We need a soft cover for the steel handles of a rope cutter, one design for both sides, 200,000 a year. Datum: tool pivot; x along the handle, y towards its back.

The painted handle is a U channel of 2 mm sheet, 15 mm wide outside, with a half-round back. The outside of the back runs through (54, 26.7), (69, 23.6), (88, 20.7), (112, 23.3), (135, 24.8), (160, 24.9) and (174, 27.3). The open rim runs through (56, 12.7), (75, 8.4), (88, 7.1), (112, 10.9), (135, 13.9), (156, 14.3), (167, 16.6) and (174.6, 30). The back has 3.6 mm holes at x = 51.4, 105 and 160. The last two are free for tooling; the first seats the peg of a spring sleeve and must stay open.

A spring sleeve, 10.4 mm across, stands in the channel at x = 51.4 and rocks by up to 13.5°. The cover must keep clear of it.

The hand squeezes with 350 N at x = 150, often wet or oily. The cover must not creep off.

TPE moulded straight over the handle follows its curves and needs no glue. The skin is about 1.1 mm thick and wraps the rim, so the grip covers the channel inside and out and can't peel from the rim. It also closes round the handle's end.

Outside, the grip starts at x = 49.5. Inside, the lining starts only at x = 55.2, which leaves the channel bare round the rocking sleeve. A full lining would narrow the 11 mm channel to 8.8 mm and jam it.

Shouldered mould pins hold the handle through the holes in its back. They leave two bare 8 mm spots in the lining, at x = 105 and 160. Another pin fills the hole at x = 51.4, where the channel is bare anyway, and keeps the TPE out of the sleeve's seat. The faces have 0.6° of draft, and the edges along the rim are rounded by 1.5 mm for the fingers. The small nib at the end is the gate, placed on the centre plane so that both sides fill alike.

The model, in CadQuery:

```python
"""Grip."""

import math
import cadquery as cq

SHEET, CHANNEL, UNTRIMMED = 2, 11, 27  # wall, inside width, depth before the rim is trimmed
NOSE_X, NOSE_Y, NOSE_SLOPE = 7.5, 17.8, 15.3  # the straight back of the nose
RAMP_FROM, RAMP_TO = 36.5, 46.6  # between these the nose, the handle's narrow front end, widens to the channel
BACK = [(54, 26.7), (69, 23.6), (88, 20.7), (112, 23.3), (135, 24.8), (160, 24.9), (174, 27.3), (182, 30.3)]
RIM = [(39.5, 8.2), (47, 11.5), (56, 12.7), (75, 8.4), (88, 7.1), (112, 10.9), (135, 13.9), (156, 14.3), (167, 16.6), (172.8, 22), (174.6, 30)]
SKIN, GRIP_DRAFT, GRIP_EDGE = 1.1, 0.6, 1.5
GRIP_X, GRIP_SLANT, GRIP_LIP = 49.5, 10, 0.6
LINING_X = 55.2  # the channel is bare inside up to here, round the sleeves
PINS_X, PIN_SEAT_D = (105, 160), 8  # two more holes in the back, bare inside, where the mould's shouldered pins hold the handle
DRIP_X, DRIP_Y, DRIP_D, DRIP_ROOT, DRIP_L = 177.3, 26.8, 2.6, 3.6, 3.2


def polar(r, angle):
    return cq.Vector(r * math.cos(math.radians(angle)), r * math.sin(math.radians(angle)), 0)


def beside(line, distance):
    """A smooth line at that distance to the right of another."""
    points = []
    for k in range(51):
        along = line.tangentAt(k / 50)
        points.append(line.positionAt(k / 50) + cq.Vector(along.y, -along.x, 0) * distance)
    return cq.Edge.makeSpline(points)


# The outside of a handle's back, from the end of the nose to past the tip
nose_end = cq.Vector(RAMP_FROM, NOSE_Y + (RAMP_FROM - NOSE_X) * math.tan(math.radians(NOSE_SLOPE)), 0)
back_line = cq.Edge.makeSpline(
    [nose_end] + [cq.Vector(x, y, 0) for x, y in BACK],
    tangents=[polar(1, NOSE_SLOPE), polar(1, 23)],
    scale=False,
)

# The open edge of the channel, behind the nose
rim_line = cq.Edge.makeSpline(
    [cq.Vector(x, y, 0) for x, y in RIM],
    tangents=[polar(1, 33), polar(1, 84)],
    scale=False,
)


def back_param(x):
    """The back line's parameter at x, by bisection."""
    low, high = back_line.paramAt(0), back_line.paramAt(1)
    for _ in range(50):
        middle = (low + high) / 2
        if back_line.positionAt(middle, mode="parameter").x < x:
            low = middle
        else:
            high = middle
    return (low + high) / 2


def back_at(x):
    return back_line.positionAt(back_param(x), mode="parameter")


def wave(grow, draft=0):
    """The room in the channel from the ramp to past the tip, grown all round."""
    root = cq.Vector(SHEET + CHANNEL / 2, 0, 0) + polar(CHANNEL / 2 + grow, 90 + draft)
    rim = root + polar(UNTRIMMED - CHANNEL / 2 - grow / 4, draft)
    path = back_line.trim(back_param(RAMP_TO), back_line.paramAt(1))
    return (
        cq.Workplane(cq.Plane(back_at(RAMP_TO), xDir=(0, -1, 0), normal=(1, 0, 0)))
        .moveTo(root.x, root.y)
        .lineTo(rim.x, rim.y)
        .lineTo(rim.x, -rim.y)
        .lineTo(root.x, -root.y)
        .threePointArc((SHEET - grow, 0), (root.x, root.y))
        .close()
        .sweep(cq.Workplane(obj=path), transition="transformed")
    )


def above(rim):
    """Everything between a rim and a level past the back, across the whole width."""
    start, end = rim.startPoint(), rim.endPoint()
    top = end.y + 5
    rest = cq.Wire.makePolygon([end, cq.Vector(end.x, top, 0), cq.Vector(start.x, top, 0), start])
    outline = cq.Wire.assembleEdges([rim, *rest.Edges()])
    half = cq.Solid.extrudeLinear(outline, [], cq.Vector(0, 0, CHANNEL))
    return cq.Workplane(obj=half).mirror("XY", union=True)


# The sheet metal handle, behind its nose
handle_shell = above(rim_line).intersect(wave(SHEET)).cut(wave(0))

# The grip, before the handle's room is taken out of it
grip = (
    above(beside(rim_line, SKIN))
    .intersect(wave(SHEET + SKIN, GRIP_DRAFT))
    .cut(wave(-SKIN, GRIP_DRAFT))
)
grip = (
    grip.faces("%EXTRUSION")
    .edges()
    .filter(lambda e: e.Length() > CHANNEL / 2)
    .fillet(GRIP_EDGE)
)
front = (
    cq.Workplane(cq.Plane(back_at(GRIP_X), xDir=(0, 0, 1), normal=polar(1, GRIP_SLANT)))
    .rect(100, 100)
    .extrude(-50)
)
grip = grip.cut(front)
grip = grip.faces("<X").edges().fillet(GRIP_LIP)

tip_middle, tip_end = polar(DRIP_D / 2, 87 / 2), polar(DRIP_D / 2, 87)
drip = (
    cq.Workplane("XY", origin=(DRIP_X, DRIP_Y, 0))
    .moveTo(DRIP_D / 2, 0)
    .threePointArc((tip_middle.x, tip_middle.y), (tip_end.x, tip_end.y))
    .tangentArcPoint((-DRIP_L, DRIP_ROOT / 2), relative=False)
    .lineTo(-DRIP_L, 0)
    .close()
    .revolve(360, (0, 0, 0), (1, 0, 0))
)
grip = grip.union(drip)

room = wave(0.2)
bare = cq.Workplane("YZ", origin=(LINING_X, 0, 0)).rect(100, 100).extrude(-50)
grip = grip.cut(room.intersect(bare))

# Round pins through the channel's back
for x in PINS_X:
    pin = cq.Workplane("XZ", origin=(x, back_at(x).y - SHEET, 0)).cylinder(CHANNEL, PIN_SEAT_D / 2)
    grip = grip.cut(pin.intersect(room))

result = grip.cut(handle_shell)
```
